Under the output gear of a micro servo, a shaft must serve as the output's lower journal, carry a free-running gear and turn a potentiometer. Heights count from the thrust face of a bronze bush, which has a 1.21 mm bore down to -1.1, with a 0.1 mm chamfer at its mouth, and a 2.5 mm flange in a 2.6 mm recess: the potentiometer's flatted 1.18 mm bore runs from -3.3 to -1.4, the free gear (bore 1.22) sits from 1.25 to 3.55, the output gear's 1.22 mm socket, with a 0.2 mm flat above 4.7, runs from 3.6 to a floor at 5.6, and a neighbouring wheel passes from 0.55 to 1.0, coming within 0.84 mm of the axis. It takes 100 N of end push from the socket's floor and the bending from 48 N of tooth force at 4.75 and 12.7 N of side load from the steering horn at 9.75, with the output's upper bearing at 7.25; 1,500 are made a year, greased, for use away from water.

Bending sets the material. The bush, centred at -0.55, takes at worst (48 + 12.7) x 2.5 / 7.8 = 19 N, which gives 81 N mm where the shaft enters the socket, or about 480 MPa in a 1.2 mm section. Bearing steel 100Cr6, hardened, carries that easily and gives a hard journal. I turn it from bar with grinding stock, then grind journal, collar, axle and flats.

The neighbouring wheel shapes the middle. A collar 2.4 mm across can take the thrust only if it stays low, so it is 0.3 mm thick and passes 0.25 mm under that wheel. Above it the shaft narrows to a 1.45 mm shoulder, which clears the wheel's teeth by 0.115 mm and carries the free gear at 1.25.

At 100 N the collar presses on the bush with 34 MPa. Flats 0.2 mm deep key both ends, 1.0 mm long at the top and 1.7 mm at the foot, and the foot stops 0.3 mm short of the end of the potentiometer's bore.

CAD program (FreeCAD, mm):

```python
"""Sensor shaft. Its thrust face is at z = 0; the flats key it to the output gear above and the potentiometer below"""

import FreeCAD as App
import Part
from FreeCAD import Vector

LEAD_IN = 0.15
FACES = [0.45, 0.7, 1.15, 2.3]
WHEEL_GAP, END_PLAY = 0.25, 0.1  # with every gear at the end of its float, the wheels stay 0.1 apart
DECK_Z = 13.7
PAD_H = 0.15
WHEEL_Z = [DECK_Z + PAD_H + sum(FACES[:k]) + k * WHEEL_GAP for k in range(4)]
SOCKET_DEPTH = 2.0
SHAFT_D, SHAFT_FLAT, UPPER_FLAT_L, LOWER_FLAT_L, TIP_GAP = 1.2, 0.2, 1.0, 1.7, 0.3
THRUST_Z, COLLAR_D, COLLAR_T, SHOULDER_D = 13.3, 2.4, 0.3, 1.45
SHOULDER_H, SHAFT_TOP = WHEEL_Z[1] - THRUST_Z, WHEEL_Z[3] + SOCKET_DEPTH - THRUST_Z
DECK_BUSH_L = 1.1
POT_H = 2.5
POT_FLOOR = 0.4
POT_TOP_Z = THRUST_Z - DECK_BUSH_L - END_PLAY
POT_Z = POT_TOP_Z - POT_H
SHAFT_FOOT = POT_Z + POT_FLOOR + TIP_GAP - THRUST_Z


def shaft_profile():
    """The sensor shaft as (radius, height) from its foot up: journal, collar, the shoulder under the second gear, and axle."""
    r, collar, shoulder = SHAFT_D / 2, COLLAR_D / 2, SHOULDER_D / 2
    return [(r - LEAD_IN, SHAFT_FOOT), (r, SHAFT_FOOT + LEAD_IN), (r, 0), (collar, 0), (collar, COLLAR_T), (shoulder, COLLAR_T),
            (shoulder, SHOULDER_H), (r, SHOULDER_H), (r, SHAFT_TOP - LEAD_IN), (r - LEAD_IN, SHAFT_TOP)]


def flat_outline(z, play=0.0):
    """What a flat takes off the sensor shaft, toward +x; in a hole, with the hole's play."""
    return Part.makePlane(SHAFT_D, SHAFT_D, Vector((SHAFT_D + play) / 2 - SHAFT_FLAT, -SHAFT_D / 2, z))


points = [(0, SHAFT_FOOT), *shaft_profile(), (0, SHAFT_TOP), (0, SHAFT_FOOT)]
profile = Part.Face(Part.makePolygon([Vector(r, 0, z) for r, z in points]))
shaft = profile.revolve(Vector(0, 0, 0), Vector(0, 0, 1), 360)
shaft = shaft.cut(flat_outline(SHAFT_FOOT).extrude(Vector(0, 0, LOWER_FLAT_L)))
shaft = shaft.cut(flat_outline(SHAFT_TOP - UPPER_FLAT_L).extrude(Vector(0, 0, UPPER_FLAT_L)))

result = shaft
Part.show(result)
```
